- Carries a rotary encoder under a worm gearbox, so that it reads the turns of a ball screw directly.
- Datum: screw axis at the gearbox's lower face; depths downward.
- Gearbox: spigot 55 mm, 2.5 mm high, with the turning hollow shaft, 22.4 mm, ending flush in it. Four M6 threads, 12 mm deep, on a 65 mm circle at 0, 90, 180 and 270°.
- Screw: an 8 mm stub ends at depth 43.5 mm.
- Encoder: 91 g, hollow shaft 8 mm. Its spring plate, 54 × 10 mm, has two M3 clearance holes on a 46 mm circle. Its set screw sits 31 mm below the mounting face.
- Motion: the stub turns at up to 100 rpm; the bracket sees only the encoder's weight and drag.
- It is taken out downward through a hatch whose nearest edge is 42 mm from the axis.
- Indoors, 10 to 35 °C. Yearly need: 300.

An encoder on a hollow shaft wants a mounting face square to the screw and centred on it. A turned disc suits this: register and bore are cut in one chucking. The load is under 1 N of weight, so aluminium is ample.

- **Register:** 55 mm across and 3 mm deep, 0.5 mm deeper than the spigot, so the disc seats on the gearbox's face.
- **Bore:** 24 mm, wider than the turning hollow shaft, whose end would otherwise run 0.5 mm above the disc.
- **Thickness:** 10 mm brings the encoder's set screw to depth 41 mm, 2.5 mm short of the stub's end. Above 12.5 mm its axis would miss the stub. Behind the register 7 mm is left for the M3 threads.
- **Holes:** two M6 screws are enough. The encoder's threads lie at 90° to them; in line, the spring plate would end only 0.5 mm from the screw heads.
- **Outside:** 80 mm covers the M6 heads and passes the hatch by 2 mm.

The model, in CadQuery:

```python
"""Encoder bracket."""

import cadquery as cq

BOX_SPIGOT = 55
BOX_BOLTS = 65
ENCODER_EARS = 46
ENCODER_PLATE = 10
ENCODER_BRACKET = (80, 24, 3)  # outside, bore, depth of the register
CLEAR = {3: 3.4, 3.5: 3.9, 4: 4.5, 5: 5.5, 6: 6.6, 8: 9, 10: 11, 12: 13}  # ISO 273

outside, bore, register = ENCODER_BRACKET
bracket = (
    cq.Workplane("XY")
    .circle(outside / 2)
    .extrude(-ENCODER_PLATE)
    .edges("%CIRCLE")
    .chamfer(0.5)
    .faces(">Z")
    .workplane(origin=(0, 0, 0))
    .cboreHole(bore, BOX_SPIGOT, register)
    .polarArray(BOX_BOLTS / 2, 0, 360, 2)
    .hole(CLEAR[6])
    .polarArray(ENCODER_EARS / 2, 90, 360, 2)
    .hole(3)
)

result = bracket
```
